An underwater vehicle is hauled by a 4 mm tether knotted round this piece, which must hold 1,000 N along the vehicle, centred 12.5 mm above its seat, and must keep the knot from slipping off upward. The seat is a flat on an aluminium cap, 10 mm long fore and aft and 34 mm wide ahead, narrowing to 23 aft, with two M4 threads 8.3 mm deep at 6 mm either side of its middle; from that middle, the hull's skin lies about 8.6 mm up (10.2 mm at 10 mm ahead) with an opening of 28.6 × 15.6 mm, its long side across and its corners rounded to 7.3 mm, and thruster ducts begin 72 mm to either side. It lives in fresh and salt water, and we need 1,500 a year.

The knot sits low, so bending is modest, but the seat is only 10 mm long. The foot is therefore 26 × 9.6 mm and flares to a 28 × 15 mm stem between 3.2 and 7.5 mm up. Two screws clamp a 9 mm floor that spans the whole flare, so the narrow part stays under clamping pressure. At 3.2 mm up the moment is 1,000 × 9.3 mm over 378 mm³ (less the holes), or 25 MPa. Tipping about the foot's edge loads each M4 with 12.5 N m / 4.8 mm / 2 = 1.3 kN.

PBT with 30% glass has the strength, takes up little water and can't corrode against the cap. It is injection moulded, parted at the blade's underside. The stem is hollow from above with 3 mm walls, which gives the screw heads a well, and a small core lightens the foot between the screws.

The blade starts 14.5 mm above the seat, leaving about 6 mm over the skin at the stem's middle. The skin rises forward, so just ahead of the stem 4.3 mm are left, and the 4 mm tether only just passes there. It is 120 × 50 mm and 4 mm thick.

The model, in CadQuery:

```python
"""Wing. X runs to port, Y aft and Z up; the middle of its seat lies at (0, 283, 39)."""

import math
import cadquery as cq

SIDES = (1, -1)
CORE_Z = -8
LUG_Y = (87, 283)
WING_SPAN, WING_CHORD, WING_Z, WING_T = 120, (272, 322), 53.5, 4
STEM = (28, 15)
STEM_FOOT = (26, 9.6)
STEM_SCREW_X = 6
WING_SEAT = 47
STEM_FLARE, STEM_FLOOR, STEM_WALL, STEM_FILLET = (3.2, 7.5), 9, 3, 0.9  # heights above the seat: the foot flares into the stem below the screws' heads


def post(x, y, d, start, end, draft=0.5):
    """An upright round of diameter d at start, which grows by its draft toward end."""
    far = d / 2 + (end - start) * math.tan(math.radians(draft))
    return cq.Workplane(obj=cq.Solid.makeCone(d / 2, far, end - start, cq.Vector(x, y, start)))


def rounded(width, height, corner, z):
    """A rounded rectangle at height z."""
    return cq.Sketch().rect(width, height).vertices().fillet(corner).moved(cq.Location((0, 0, z)))


def tapered(plane, width, height, corner, start, end, draft=1.0):
    """A rounded rectangle on a plane, drawn from start to end and growing by its draft."""
    grow = abs(end - start) * math.tan(math.radians(draft))
    return (
        cq.Workplane(plane)
        .placeSketch(
            rounded(width, height, corner, start),
            rounded(width + 2 * grow, height + 2 * grow, corner + grow, end),
        )
        .loft(ruled=True)
    )


def wing_plan(z, inset):
    """The wing's outline at height z, drawn in by inset."""
    lead, trail = WING_CHORD
    half = [(20, lead + inset), (WING_SPAN / 2 - inset, lead + 16 + inset), (WING_SPAN / 2 - inset, trail - inset)]
    points = [*half, *[(-x, y) for x, y in half[::-1]], half[0]]
    return cq.Sketch().polygon(points).vertices().fillet(12 - inset).moved(cq.Location((0, 0, z)))


def wing_forms():
    """The screws clamp the whole of the narrow foot, so that only the full stem is bent."""
    foot, stem = CORE_Z + WING_SEAT, cq.Plane(origin=(0, LUG_Y[1], 0))
    blade = (
        cq.Workplane("XY")
        .placeSketch(*[
            wing_plan(z, inset)
            for z, inset in ((WING_Z, 0), (WING_Z + 1.2, 0.03), (WING_Z + 3, 1.8), (WING_Z + WING_T, 5))
        ])
        .loft(ruled=True)
    )
    column = (
        cq.Workplane(stem)
        .placeSketch(*[
            rounded(width + rise / 40, length + rise / 40, corner + rise / 80, foot + rise)
            for rise, (width, length), corner in (
                (0, STEM_FOOT, 2),
                (STEM_FLARE[0], STEM_FOOT, 2),
                (STEM_FLARE[1], STEM, 7),
                (WING_Z - foot, STEM, 7),
            )
        ])
        .loft(ruled=True)
    )
    outer = blade.union(column).cut(
        tapered(stem, 2.4, 5.6, 1, foot + STEM_FLOOR - STEM_WALL, foot)  # it cores the foot between the screws
    )
    hollow = (
        tapered(stem, STEM[0] - 2 * STEM_WALL, STEM[1] - 2 * STEM_WALL, 4, foot + STEM_FLOOR, WING_Z + 10)
        .faces("<Z")
        .edges()
        .fillet(STEM_FILLET)
    )
    return outer, hollow


outer, hollow = wing_forms()
result = outer.cut(hollow)
for side in SIDES:
    result = result.cut(post(side * STEM_SCREW_X, LUG_Y[1], 4.3, CORE_Z + WING_SEAT, WING_Z, 0.6))
```
